The power electronics of a battery forklift need one mounting plate that carries their heat into a steel wall and can be wired on the bench.

- Datum: the centre of four M10 threads in the wall, at ±450 across and ±190 up and down.
- Units, each on four M6 screws that reach 11 mm into the plate (centre; screw pitch, mm):
  - inverters: -150, 30 and 100, 30; 200 x 240
  - steering drive: -350, 30; 110 x 170
  - converter: 350, -135; 170 x 80
  - contactors: 340, 10 and 20, -155; 130 x 52
  - fuses: 340, 155 and -350, 160; 140 x 26
  - precharge relay: 385, 90; 70 x 36
- Cable holes in the wall start at 519 across. The wall ends 232 above the datum.
- Heat: about 130 W on average, mostly from the inverters. Hall up to 40 °C.
- 30 a year.

The heat starts under two inverters and has to spread before it enters the wall. Aluminium 6061-T6 conducts about three times as well as structural steel, and it holds threads well enough for units that are seldom changed.

The M6 screws reach 11 mm in, so the plate is 12.7 mm thick. The screws stop short of the wall and can't lift the plate off it.

At 940 x 420 mm it carries all nine units and stays clear of the cable holes. That gives 0.39 m² of contact with the wall: 130 W over it is only about 330 W/m². The temperatures still have to be measured in a hot hall.

It is plasma cut, then drilled and tapped in a jig: 36 M6 threads, and four 11 mm holes for the M10 screws. Both faces stay bare, since paint would insulate. With everything on one plate, the panel is wired on the bench and lowered in whole.

CAD program (CadQuery, mm):

```python
"""Cooling plate.

x runs across and y up from the truck's floor: the brief's datum is at (0, 870). z = 0 lies on the wall.
"""

import cadquery as cq


def grid(xs, ys):
    return [(x, y) for x in xs for y in ys]


def both(*xs):
    return [s * x for x in xs for s in (1, -1)]


def four(pitch_x, pitch_y):
    return grid(both(pitch_x / 2), both(pitch_y / 2))


def shifted(points, by):
    return [(x + by[0], y + by[1]) for x, y in points]


TOP_T = 12.7
CLEARANCE = {3: 3.4, 4: 4.5, 5: 5.5, 6: 6.6, 8: 9, 10: 11, 12: 13.5, 16: 17.5, 20: 22}
COOLER, COOLER_Z, COOLER_PITCH = (940, 420), 870, (900, 380)
TRACTION_INVERTER, LIFT_INVERTER = ((-150, 900), (200, 240), 6), ((100, 900), (200, 240), 6)
STEERING_DRIVE, CONVERTER = ((-350, 900), (110, 170), 6), ((350, 735), (170, 80), 6)
CONTACTOR, FUSE = ((340, 880), (130, 52), 6), ((340, 1025), (140, 26), 6)
CHARGE_CONTACTOR, STEERING_FUSE = ((20, 715), *CONTACTOR[1:]), ((-350, 1030), *FUSE[1:])
PRECHARGE = ((385, 960), (70, 36), 6)
COOLED = (TRACTION_INVERTER, LIFT_INVERTER, STEERING_DRIVE, CONVERTER, CONTACTOR, FUSE, CHARGE_CONTACTOR, STEERING_FUSE, PRECHARGE)


def unit_screws(*units):
    return [point for middle, pitch, _ in units for point in shifted(four(*pitch), middle)]


plate = (
    cq.Workplane("XY", origin=(0, COOLER_Z, 0))
    .box(*COOLER, TOP_T, centered=(True, True, False))
    .edges("|Z")
    .fillet(10)
    .faces(">Z")
    .workplane(origin=(0, 0, 0))
    .pushPoints(shifted(four(*COOLER_PITCH), (0, COOLER_Z)))
    .hole(CLEARANCE[10])
)
for unit in COOLED:
    plate = plate.pushPoints(unit_screws(unit)).hole(unit[2])

result = plate
```
